Three pins lift the wafer off our coater's chuck, and one electric slide has to move them all. Design the piece between them.

Datum: spindle axis, x right, y to the rear. The pins are 6 mm rods with M3 threads in their lower ends, standing on radius 56.25 at 90°, 210° and 330°. The slide's carriage has two M3 threads at x 49.5, y ±6; its top face carries your part, and its fixed case begins at x 58. A fixed drive housing of radius 42 stands in the middle. A vacuum hose leaves it to the front, and your part must travel past that hose. All this moves inside a round well of 166 mm bore, centred at (22, -8).

Stroke is 60 mm. At the top, 12 mm remain between the carriage's face and the plate above, screw heads included. If one pin jams, the slide pushes with 40 N. One per machine, 30 a year.

The housing in the middle and the hose in front leave only one shape: a flat ring, open over the front 120° between the two forward pins. It runs from radius 44 to 55 mm, 2 mm off the housing and 3 mm off the slide's case.

The pins stand just outside that ring, so three rounded ears of 6 mm radius reach out to them. They still clear the well. Five 3.4 mm holes take M3 screws, three for the pins and two for the carriage.

I cut it by laser from 6 mm aluminium 5052-H32; the holes are drilled in a jig. The worst case is 40 N on the pin at 210°, about 104 mm from the carriage screw that is nearer to it round the ring. At that screw nearly all of it twists the ring and little bends it, and the hole leaves two strips there, each about 3.8 x 6 mm. If each simply twists under half of the 4,160 N mm, that gives about 103 MPa of shear. That counts as about 178 MPa against a yield of 193 MPa, so it holds, but with a factor of only 1.08. Strips as short as the hole also carry twist by pushing up and down against each other, which this sum leaves out, so the true stress is lower. With 3 mm screw heads it leaves 3 mm at the top of the stroke.

The model, in OpenSCAD:

```openscad
// Lift fork. Reaches round the drive housing to the three pins; it is open in front, where the vacuum hose leaves.

$fn = 192;
eps = 0.01;

CLEAR_3 = 3.4;  // clearance hole for M3

function polar(r, angle) = [r * cos(angle), r * sin(angle)];
function circle_of(r, n, start = 0) = [for (k = [0 : n - 1]) polar(r, start + 360 * k / n)];

WAFER_D = 100;  // SEMI M1
WAFER_PLAY = 0.5;
PIN_CAP_D = 12;
LIFT_R = (WAFER_D + WAFER_PLAY + PIN_CAP_D) / 2;
LIFT_PINS = circle_of(LIFT_R, 3, 90);
inner = 44;
outer = 55;
FORK_EAR_R = 6;
FORK_FILLET = 1.5;
FORK_T = 6;
FORK_SCREWS = [for (s = [-1, 1]) [(inner + outer) / 2, s * 6]];

module holes(points, d, z0, z1) {
    for (p = points)
        translate([p[0], p[1], z0 - eps])
            cylinder(d = d, h = z1 - z0 + 2 * eps);
}

module ears() {
    for (angle = [90, 210, 330])
        rotate(angle)
            hull()
                for (r = [inner + FORK_EAR_R + 1, LIFT_R])
                    translate([r, 0]) circle(FORK_EAR_R);
}

module outline() {
    difference() {
        // fillets where the ears leave the outer edge
        offset(r = -FORK_FILLET) offset(delta = FORK_FILLET) {
            circle(outer);
            ears();
        }
        circle(inner);
        // open front
        polygon([[0, 0], 2 * LIFT_PINS[1], 2 * LIFT_PINS[2]]);
    }
    ears();
}

difference() {
    linear_extrude(FORK_T) outline();
    holes(concat(LIFT_PINS, FORK_SCREWS), CLEAR_3, 0, FORK_T);
}
```
